- Job: hold one end of the still toothed belt along which a palletizer's column drives itself, and let a fitter tension it.
- Below: a flat, fixed steel pad, 90 mm wide at its outer end. The part slides on it along the belt, between two posts 155 mm apart.
- Above: a bought clamp plate, 75 wide, 200 long, 15 thick. Its top must lie 25 mm above the pad. Eight M8 screws pass down through it, at 29.5 mm either side of the belt's middle and at 25 and 75 mm either side of the plate's centre. They project 8 mm below it.
- Outward: an M12 screw pulls along the belt's line, 26 mm above the pad. At first fitting its tip is 122 mm from the clamp plate's centre; a nut on the same screw begins at 171 mm.
- Load: 2,300 N set tension, up to 5,100 N when the column ramps.
- Dry hall with card dust. 40 a year.

The pad and the clamp plate leave 10 mm for the base, which gives the M8 screws' 8 mm a full hold. The base is 80 wide and as long as the plate on it, 200 mm.

The tensioning screw pulls 26 mm up, so a tail 40 long rises to 45 mm at the outer end. Screw and belt then lie in one line and the anchor does not tip. The M12 thread is 30 deep: 18 mm engaged at first fitting, and 12 mm left for tightening.

The base sits 21 mm below the line of pull and bends. At the first pair of screw holes, 5,100 × 21 / 1,067 mm³ gives 100 MPa, plus 8 MPa of tension, even if the clamp plate helps nothing. S235 bar thick enough for the tail yields at 215 MPa, so mild steel is enough. Flat bar is sawn, the step milled and the holes tapped; zinc plating suits a dry hall.

The part in FreeCAD (millimetres):

```python
"""Belt anchor."""

import FreeCAD as App
import Part
from FreeCAD import Vector

PITCH = {4: 0.7, 5: 0.8, 6: 1, 8: 1.25, 10: 1.5, 12: 1.75, 16: 2, 20: 2.5}
belt_back = 2
plate_l, plate_t, plate_hole_pitch, wide_plate = 200, 15, 50, (75, 29.5)  # AT10 clamp plate: width, and the screws from the middle
wide_plate_screws = [(s * wide_plate[1], plate_hole_pitch * (k - 1.5)) for s in (-1, 1) for k in range(4)]
anchor_w = 80
anchor_t = 10
anchor_tail = 40
anchor_h = 45
pull_z = anchor_t + plate_t + belt_back / 2  # the tensioning screws pull in line with the belt
Y = Vector(0, 1, 0)
Z = Vector(0, 0, 1)


def at_z(z, points):
    return [Vector(a, b, z) for a, b in points]


def holes(points, way, d, depth):
    return [Part.makeCylinder(d / 2, depth, p, way) for p in points]


def tapped(points, way, d, depth):
    """Blind threads, with the tap drill's hole running on."""
    pitch = PITCH[d]
    return holes(points, way, d, depth) + holes(points, way, round(d - pitch + 0.001, 1), depth + 2 * pitch)


def make_belt_anchor():  # carries the clamp plate; its tail takes the tensioning screw
    plate = Part.makeBox(anchor_w, plate_l, anchor_t, Vector(-anchor_w / 2, -plate_l / 2, 0))
    tail = Part.makeBox(anchor_w, anchor_tail, anchor_h, Vector(-anchor_w / 2, -plate_l / 2 - anchor_tail, 0))
    p = plate.fuse(tail).removeSplitter()
    p = p.cut(holes(at_z(0, wide_plate_screws), Z, 8, anchor_t))
    p = p.cut(tapped([Vector(0, -plate_l / 2 - anchor_tail, pull_z)], Y, 12, 30))
    return p.removeSplitter()


result = make_belt_anchor()
Part.show(result)
```
